Where a robot's forearm turns on its elbow, a fixed piece must fill the gap in front of the gear. It has three jobs: take the gear's screws, give a dust seal a face to run on, and hold the stop pin.

z = 0 is the front of the gear's flange. Twelve M3 screws come through it on a 74 mm circle, ten ending at z = 6 and two at z = 5. The gear's body, 64 mm across, reaches z = 9. The elbow's barrel behind is 106 mm across, and so is the turning neck, whose face is at z = 10. The neck's rubber lip wipes at about 95 mm diameter.

A 5 mm pin at 36.5 mm radius, midway between two screws, runs in a groove of the neck. At the drive's peak of 43 N m it is pushed at z = 12.5. Dust and damp cloths reach the outside. 400 a year.

All the working surfaces are round or flat, so the piece is turned from 6061-T6 tube: 106 mm outside, flush with barrel and neck, and 64 mm inside, round the gear's body. At 9 mm long it leaves 1 mm to the turning neck.

The twelve M3 threads go right through. Ten screws engage 6 mm, two diameters, which suits aluminium.

The stop decides whether aluminium will do. The force is 43 / 0.0365 = 1.18 kN. With the pin seated 8 mm deep, the mean pressure is 1,180 / (5 x 8) = 29 MPa. The push acts 7.5 mm from the middle of the seat, which raises it to 29 x (1 + 6 x 7.5 / 8), about 195 MPa at the mouth. That is below the alloy's yield of about 275. The hole is reamed for a press fit.

The outside is painted. The front face stays bare, as the lip runs there.

The part in build123d (millimetres):

```python
"""Seal ring."""

import math
from collections import namedtuple
from build123d import *

LEAD_IN = 0.5
PITCH = {3: 0.5, 4: 0.7, 5: 0.8, 6: 1, 8: 1.25, 10: 1.5}
POINT = 0.3  # a drill's point, in diameters
Holes = namedtuple("Holes", "plane spots d depth kind head pitch", defaults=("drill", None, None))
Turned = namedtuple("Turned", "outside inside grooves", defaults=((),))


def top(z, x=0, y=0):
    return Plane((x, y, z), (1, 0, 0), (0, 0, 1))


def polar(r, angle):
    return r * math.cos(math.radians(angle)), r * math.sin(math.radians(angle))


def circle_of(pcd, count, start=0.5):
    return [polar(pcd / 2, (k + start) * 360 / count) for k in range(count)]


Gear = namedtuple("Gear", "od ft pcd n m body depth out_z in_z bore shaft out_d out_pcd out_n out_m in_d in_pcd in_m dowel in_n", defaults=(0, 6))
GEAR_17 = Gear(84, 7, 74, 12, 3, 64, 28.5, 20, -35.5, 19, 24, 54, 40, 12, 3, 32, 25.5, 3)
STUB_RELIEF, RAMP = 0.4, 1  # steps lower than the first get a ramp as long as the second; this ring has no steps
BARREL_R = 53
RING_L = 9
PIN_D = 5
PIN_R = 36.5


def hole_shape(h):
    """One hole as its tools leave it. Threads are plain, at the major diameter."""
    pitch = h.pitch or PITCH.get(h.d)
    pilot, deep = (h.d - pitch, h.depth + 2 * pitch) if h.kind == "tap" else (h.d - 0.2, h.depth + 1) if h.kind == "ream" else (h.d, h.depth)
    mouth = [(h.d / 2, 0)]
    if h.kind == "sink":
        mouth = [(h.head[0] / 2, 0), (h.d / 2, (h.d - h.head[0]) / 2)]
    elif h.head:
        mouth = [(h.head[0] / 2, 0), (h.head[0] / 2, -h.head[1]), (h.d / 2, -h.head[1])]
    foot = [(pilot / 2, -h.depth), (pilot / 2, -deep)] if deep > h.depth else []
    with BuildPart() as hole:
        with BuildSketch(Plane.XZ):
            Polygon((0, 0), *mouth, (h.d / 2, -h.depth), *foot, (0, -deep - POINT * pilot), align=None)
        revolve(axis=Axis.Z)
    return hole.part


def spots_of(h, lift=0):
    return [h.plane.location * Pos(u, v, lift) for u, v in h.spots]


def drill(*groups):
    for h in groups:
        shape = hole_shape(h)
        with Locations(*spots_of(h)):
            add(shape, mode=Mode.SUBTRACT)


def revolved(points, axis=Axis.Z):
    """points: (r, z) about z, or (x, r) about x."""
    with BuildPart() as body:
        with BuildSketch(Plane.XZ):
            Polygon(*points, align=None)
        revolve(axis=axis)
    return body.part


def turned_profile(t):
    """Outside and inside contours (r, z), rising in z, from steps (diameter, from, to); edges get a lead-in."""
    contours = []
    for steps, way in ((t.outside, 1), (t.inside, -1)):
        points = []
        for k, (d, z0, z1) in enumerate(steps):
            for z, other, inward in ((z0, steps[k - 1] if k else None, 1), (z1, steps[k + 1] if k + 1 < len(steps) else None, -1)):
                rise = way * (d - other[0]) / 2 if other else abs(t.outside[0 if inward > 0 else -1][0] - t.inside[0 if inward > 0 else -1][0]) / 2
                edge = (0.3 if min(rise, z1 - z0) < 2 else LEAD_IN) if rise > 0.9 and d and z1 - z0 > 0.9 else 0
                ramp = RAMP if -STUB_RELIEF < rise < 0 else 0
                points += [(d / 2 - way * edge, z), (d / 2, z + inward * edge)][::inward] if edge else [(d / 2, z + inward * ramp)]
        contours.append(points)
    return contours


def turn(t):
    """Revolves a turned piece and cuts its grooves (bottom diameter, from, to)."""
    outside, inside = turned_profile(t)
    add(revolved(outside + inside[::-1]))
    for d, z0, z1 in t.grooves:
        add(revolved([(d / 2, z0), (d / 2 + 3, z0), (d / 2 + 3, z1), (d / 2, z1)]), mode=Mode.SUBTRACT)


SEAL_RING = Turned([(2 * BARREL_R, 0, RING_L)], [(GEAR_17.body, 0, RING_L)])
PIN_HOLE = Holes(top(RING_L), [(0, PIN_R)], PIN_D, RING_L + 1, "ream")
SEAL_RING_HOLES = [Holes(top(RING_L), circle_of(GEAR_17.pcd, GEAR_17.n), 3, RING_L + 1, "tap"), PIN_HOLE]
t = SEAL_RING
holes = SEAL_RING_HOLES

with BuildPart() as piece:
    turn(t)
    drill(*holes)

result = piece.part
```
